A switch box stands above a valve actuator on a saddle, and two identical supports tie that saddle to the actuator's flat top. Design the support. Its datum is the actuator's top face at the drive shaft's axis.

- Actuator: two M5 screws, 40 mm out from the axis and 15 mm to each side, with 10 mm washers.
- Saddle: a vertical sheet face 29 mm out, 50 mm wide, rising from 13 mm above the top. Two M5 bolts pass through it 20 mm up, 18 mm to each side.
- Load: the box's weight and knocks from a fitter. The drive shaft turns freely and puts almost no torque on the box.
- Wet, dusty surroundings, 0 to 60 °C.
- 6,000 a year.

Joining a level face to an upright one takes a simple angle: 2 mm DC01 sheet, laser cut, bent once and powder coated. It needs no tool of its own.

The support is 50 mm wide, like the saddle. Its upright lies against the saddle's face at 29 mm and rises to 28 mm; the base runs out to 56 mm.

The bend has an inside radius of 2 mm, one sheet thickness. Every opening ends more than 4 mm from it, so bending does not distort the holes, and the washers lie flat.

The base has two 5.5 mm round holes, which fix its place on the actuator. The upright has two 5.5 mm slots, with 9 mm between end centres; the bolts sit at their upper ends.

The model, in CadQuery:

```python
"""Foot."""

import cadquery as cq

TOP_SCREWS = [(40, 15), (40, -15)]
SHEET = 2
BEND_R = 2
BRACKET_W = 50
BRIDGE_HALF = 29
FOOT_H, FOOT_END, SIDE_Y_SCREW, SIDE_Z, SIDE_SLOT = 28, 56, 18, 20, 9

x = BRIDGE_HALF
bend = BEND_R + SHEET

part = (
    cq.Workplane("XZ")
    .moveTo(x + bend, 0)
    .lineTo(FOOT_END, 0)
    .lineTo(FOOT_END, SHEET)
    .lineTo(x + bend, SHEET)
    .tangentArcPoint((x + SHEET, bend), relative=False)
    .lineTo(x + SHEET, FOOT_H)
    .lineTo(x, FOOT_H)
    .lineTo(x, bend)
    .tangentArcPoint((x + bend, 0), relative=False)
    .close()
    .extrude(BRACKET_W / 2, both=True)
)

screw_holes = cq.Workplane("XY").pushPoints(TOP_SCREWS).circle(5.5 / 2).extrude(SHEET)

side_slots = (
    cq.Workplane("YZ", origin=(x, 0, 0))
    .pushPoints([(y, SIDE_Z - SIDE_SLOT / 2) for y in (-SIDE_Y_SCREW, SIDE_Y_SCREW)])
    .slot2D(SIDE_SLOT + 5.5, 5.5, 90)
    .extrude(SHEET)
)

result = part.cut(screw_holes).cut(side_slots)
```
